Six flat heating elements lie under the boiler plate of an oil diffusion pump, one to each 60 degree sector, and each must be pressed up evenly over its whole length by a part of which 600 are needed a year. From the pump's axis, along and across the sector's midline, six M12 studs 38 mm long stand at (110, 0), (290, 0), (215, ±76) and (327, ±137) mm, each drawn to 15.6 kN through a 3 mm spring washer and a 10.8 mm nut; the sheath, 12 mm wide and 8 mm thick, runs from 14 mm terminals at (190, ±22) out to a radius of 382 mm, then back 6 mm inside lines that leave the midline at (24, 0) at 30 degrees, to a nose at 60 mm. Posts of 16 mm stand on the sector borders, a switch cover 86 mm across fills the centre, the sheath runs at about 400 °C and the boiler plate at 235 °C.

Any stretch of sheath that is not pressed against the boiler overheats, so the plate covers the element right up to its terminals. It is a sector from 50 to 386 mm in radius that overhangs the sheath's outer legs by 6 mm. Neighbouring plates stay 24 mm apart, which lets the 16 mm posts through, and the inner arc clears the switch cover by 7 mm.

I laser cut it from 12 mm stainless 304, which resists scaling at 400 °C. I estimate 80 MPa in bending, still to be tested. At 8 mm it would be 2.25 times that, 180 MPa, well above the 100 MPa or so at which hot 304 yields. With heater, washer and nut, 12 mm still leaves 4 mm of stud showing.

The stud holes are 13.5 mm, because the hot plate outgrows the boiler by (17.5 × 380 − 12.5 × 215) × 10⁻⁶ × 160 = 0.63 mm at the outermost studs, and they give 0.75 mm. Two 24 mm holes leave 5 mm round the terminals.

CAD program (CadQuery, mm):

```python
"""Clamping plate."""

from math import cos, radians, sin
import cadquery as cq

HEATERS = 6
HEATER_HALF = [(190, 22), (375, 22), (364, 95), (337, 167), (48, 0)]
TERMINAL_D = 12
STUDS = [(110, 0), (290, 0), (215, 76), (215, -76), (327, 137), (327, -137)]
STUD_HOLE = 13.5
CLAMP_R, CLAMP_NOSE, CLAMP_GAP, CLAMP_T = 386, 50, 24, 12


def polar(r, angle, z=0):
    return cq.Vector(r * cos(radians(angle)), r * sin(radians(angle)), z)


apex, half = cq.Vector(CLAMP_GAP, 0), 180 / HEATERS
x, y = HEATER_HALF[0]
wedge = (
    cq.Workplane("XY")
    .polyline([apex, apex + polar(2 * CLAMP_R, -half), apex + polar(2 * CLAMP_R, half)])
    .close()
    .extrude(CLAMP_T)
)
plate = (
    cq.Workplane("XY")
    .circle(CLAMP_R)
    .circle(CLAMP_NOSE)
    .extrude(CLAMP_T)
    .intersect(wedge)
    .faces(">Z")
    .workplane(origin=(0, 0, 0))
    .pushPoints(STUDS)
    .hole(STUD_HOLE)
    .pushPoints([(x, y), (x, -y)])
    .hole(2 * TERMINAL_D)
)

result = plate
```
